Six air lines cross the face of a robot tool changer, and each has a ball valve just under the face. We need the ring that closes the top of the valve.

- Its bore is 6.5 mm across and not finished after hardening. It ends 2.3 mm below the face on a shoulder, where a 6.0 mm bore begins.
- A 3 × 1.5 mm O-ring lies against the ring's underside and must be held in.
- A nose on the tool plate enters from the face and pushes the valve's ball down through the ring.
- The ring must stay below the face.
- Air at 8 bar pushes it outward from below.
- It must be removable from the face to change the O-ring.
- 9,000 are needed each year, for humid air.

With an unfinished bore, the fit has to absorb some spread. The ring is therefore 6.56 mm across, 0.06 mm over the bore, and made of C360 brass, which gives more than steel. A short lead at the lower edge starts it straight. Air pushes with 0.8 × π/4 × 6² = 23 N; the grip is estimated at 150 N or more and is still to be tested.

It is 1.8 mm high, which leaves it 0.5 mm below the face. The 3.9 mm throat is smaller than the O-ring's 4.5 mm centre line, so the underside covers more than half of the cord. A 5 mm mouth, 0.9 mm deep, gives the nose room. For service, a collet puller grips the throat from the face.

Both sides are turned, in two chuckings, and the ring is nickel plated.

CAD program (OpenSCAD, mm):

```openscad
// Valve seat. The front wall of the O-ring's groove; its mouth takes the tool plate's nose. For service, a collet puller draws it by its throat.
//
// Its underside, on the shoulder 2.3 below the face, is z = 0; Z points out of the face.

$fn = 96;

edge = 0.3;  // broken edges and lead-ins
small_edge = 0.2;
seat_d = 6.56;  // pressed into a bore that stays as quenched
seat_h = 1.8;
seat_lead = 0.1;
seat_throat = 3.9;
seat_throat_sink = 0.15;  // toward the O-ring
seat_mouth = [5, 0.9];  // diameter and depth

rim = seat_d / 2;
throat = seat_throat / 2;
mouth = seat_mouth[0] / 2;
mouth_floor = seat_h - seat_mouth[1];

module seat() {
    rotate_extrude()
        polygon([
            [throat + seat_throat_sink, 0],
            [rim - seat_lead, 0],
            [rim, edge],
            [rim, seat_h],
            [mouth + small_edge, seat_h],
            [mouth, seat_h - small_edge],
            [mouth, mouth_floor],
            [throat, mouth_floor],
            [throat, seat_throat_sink]
        ]);
}

seat();
```
